We need the short arm that ties a toy robot's hip to its body. It swings through 43 degrees once a step, and its two pivots are 29 mm apart.

At the body end it turns on a fixed brass sleeve, 4.5 mm across, with 3.3 mm free between a flange and a washer 10 mm across. At the hip end an M3 screw clamps another sleeve to its outer face, by a flange 7 mm across, with a lock nut 5.5 mm across flats on the inner face; the leg turns on that one.

The greatest pull or push along the arm is 4.4 N, with the robot's weight out at its toe. The arm is in plain sight and children's fingers come near it. Dry use, no oil. Two go into each robot, so 60,000 a year.

The loads are light: 4.4 N on a 4.5 mm sleeve is 4.4/(4.5 x 3) = 0.33 MPa. ABS carries that without a separate bush, and it can be moulded in colour.

The 3.3 mm gap at the body end sets the thickness: 3 mm leaves 0.3 mm of end play, so the arm swings freely however hard the screw is tightened. The hole there is 4.7 mm for a running fit. The hip end has a plain 3.2 mm hole, because the screw clamps there and nothing turns in it.

The outline is a slot shape, 12.5 mm wide and 41.5 mm long. Edges rounded by 0.8 mm for fingers leave 10.9 mm flat, just more than the 10 mm washer. Since both faces have that rounding, the mould parts on the middle plane, with the gate halfway along one edge.

CAD program (CadQuery, mm):

```python
"""Link."""

import cadquery as cq

PLATE_T = 3  # thickness
EDGE_R = 0.8  # rounded edges, on both faces
M3_HOLE = 3.2
LINK_L, LINK_W = 29, 12.5
SLEEVE_D = 4.5
RUN_PLAY = 0.2
PIVOT_HOLE = SLEEVE_D + RUN_PLAY

link = (
    cq.Workplane("XY")
    .center(LINK_L / 2, 0)
    .slot2D(LINK_L + LINK_W, LINK_W)
    .extrude(PLATE_T / 2, both=True)
    .faces("|Z")
    .edges()
    .fillet(EDGE_R)
    .faces(">Z")
    .workplane(origin=(0, 0, 0))
    .pushPoints([(0, 0)])
    .hole(PIVOT_HOLE)
    .pushPoints([(LINK_L, 0)])
    .hole(M3_HOLE)
)

result = link
```
